A wheel-carrying arm on a mobile robot swings up to 3° each way about this piece, which stands out from a 10 mm steel frame plate with a reamed 25 mm hole. Measured from the plate's outer face, the arm's two bronze bushes, 25 mm in bore and 20 mm long, reach from 1.5 to 48.5 mm, a hardened thrust washer, 44 mm across and 1.5 mm thick, fills the gap between them and the plate, and a 50 mm washer, 3 mm thick with a 17 mm bore, must keep the arm on with less than 1 mm of end float. The worst load is 3 kN across the axis, 30 mm out from the plate, and may double at a floor joint; the plate may be drilled and tapped round the hole, and 900 pieces are needed a year.

This is a cantilever, so the root decides the diameter. At 3 kN and 30 mm the moment is 90 N m, which gives 59 MPa in a 25 mm section and 117 MPa at a doubled load. C45 carries that easily. The bushes see about 3,000 / (25 × 40) = 3 MPa.

The journal is turned to 24.96 mm and runs through the plate as well, so the reamed hole locates it. Behind the plate, a flange 54 mm across and 8 mm thick takes three M6 screws on a 39 mm circle. Welding it in instead would pull the pin out of square.

The journal ends 49.2 mm out. The washer clamps against that shoulder under an M16 nut, so the nut can be fully tight while the arm keeps 0.7 mm of float. Pin and flange are turned from one bar in one chucking, which keeps journal and flange face square.

CAD program (CadQuery, mm):

```python
"""Pivot pin. z = 0 is the outer face of the plate that carries it. The end is threaded M16."""

import cadquery as cq

PLATE = 10
ARM_GAP = 5
PIVOT_D = 25
PIVOT_BOLT_R = 19.5
BOSS_L = 40
BUSH_FLANGE = (39, 3.5)
PIVOT_L = ARM_GAP + BOSS_L + BUSH_FLANGE[1] + 0.7  # the journal leaves 0.7 of end float
CLEAR = {3: 3.4, 4: 4.5, 5: 5.5, 6: 6.6, 8: 9, 10: 11}  # ISO 273 medium

PIVOT_FLANGE, PIVOT_TIP = (54, 8), 74
PIVOT_PROFILE = [
    (PIVOT_FLANGE[0] / 2, -PLATE),
    (PIVOT_D / 2 - 0.02, -PLATE),
    (PIVOT_D / 2 - 0.02, PIVOT_L - 0.8),
    (PIVOT_D / 2 - 0.8, PIVOT_L),
    (6.5, PIVOT_L),
    (6.5, PIVOT_L + 3),
    (8, PIVOT_L + 3),
    (8, PIVOT_TIP - 1.5),
    (6.5, PIVOT_TIP),
]

back = -PLATE - PIVOT_FLANGE[1]
pin = (
    cq.Workplane("XZ")
    .polyline([(0, back), (PIVOT_FLANGE[0] / 2, back), *PIVOT_PROFILE, (0, PIVOT_TIP)])
    .close()
    .revolve(360, (0, 0, 0), (0, 1, 0))
    .copyWorkplane(cq.Workplane("XY", origin=(0, 0, -PLATE)))
    .polarArray(PIVOT_BOLT_R, 0, 360, 3)
    .circle(CLEAR[6] / 2)
    .cutBlind(-PIVOT_FLANGE[1])
)

result = pin
```
